On top of a robotic mower sits a stop button that anyone, also a stranger, must spot and hit at once. This part is its coloured face. It sits in a round recess of the button's black body, 50.4 mm across at the floor and 1.5 mm deep, whose floor is 2.5 mm thick and has two 3.2 mm holes, 17 mm to each side of the centre. A hand presses or slaps it through 5 mm of travel; the body below carries the blow. It stays outdoors in sun and rain for years and mustn't come loose. The yearly need is 40,000.

The signal colour has to last in the sun, so the cap is ASA coloured right through, with no paint to chip.

It is a plain disc, 50 mm across and 3 mm thick. Half of that stands above the recess's rim, so the hand meets the cap first, and the top edge is rounded by 1.4 mm. The disc lies flat on the recess floor, which takes the blow.

Two 3 mm pegs pass through the floor's holes. They are moulded straight, with just the volume of their later heads, and are heat-staked underneath to 4.8 mm. That holds the cap for good, needs no screws and leaves the face clean. The tool parts at the disc's underside, and the gate is on the lower rim, where the recess hides its mark.

The model, in build123d:

```python
"""Stop cap, drawn in its place on the mower: the origin lies on the ground under the drive axle, the nose points to -x, and z is up.
The recess's centre is at x = 235, y = 0, and its floor at z = 235."""

import math
from build123d import *

THIN = 2.5
PEG = 3
PEG_HEAD = (4.8, 3.6, 1.2)
STOP_X = 235
STOP_TOP = 238
STOP_D = 50


def both(points):
    """Each place, and its twin on the other side."""
    return [(p[0], side * p[1], *p[2:]) for p in points for side in (-1, 1)]


def lean(angle):
    return math.tan(math.radians(angle))


def peg(x, y, z0, z1, d, draft=1.0):
    """A round of diameter d at z0 that narrows toward z1 by the draft; a negative draft widens it."""
    at, tip = Plane((x, y, z0), x_dir=(1, 0, 0), z_dir=(0, 0, z1 - z0)), d / 2 - abs(z1 - z0) * lean(draft)
    return Solid.make_cone(d / 2, tip, abs(z1 - z0), at) if draft else Solid.make_cylinder(d / 2, abs(z1 - z0), at)


def turned(profile, x=0.0, y=0.0):
    """An (r, z) profile turned about an upright axis."""
    return Solid.revolve(Face(Wire.make_polygon([(r, 0, z) for r, z in profile])), 360, Axis.Z).moved(Pos(x, y, 0))


STOP_PEGS = both([(STOP_X, 17)])


def trim_peg(x, y, root, staked):
    """A peg through a thin wall: with its head, or as moulded, with the same volume."""
    r, under, (wide, narrow, high) = PEG / 2, root - THIN, PEG_HEAD
    tail = high * (wide ** 2 + wide * narrow + narrow ** 2) / 3 / (PEG - 0.1) ** 2
    end = [(wide / 2, under), (narrow / 2, under - high), (0, under - high)] if staked else [(r - 0.1, under - tail), (0, under - tail)]
    return turned([(0, root + 0.5), (r, root + 0.5), (r, under), *end], x, y)


staked = True

with BuildPart() as cap:
    add(peg(STOP_X, 0, STOP_TOP - 3, STOP_TOP, STOP_D))
    fillet(cap.edges().sort_by(Axis.Z)[-1], 1.4)
    add([trim_peg(x, y, STOP_TOP - 3, staked) for x, y in STOP_PEGS])

result = cap.part
```
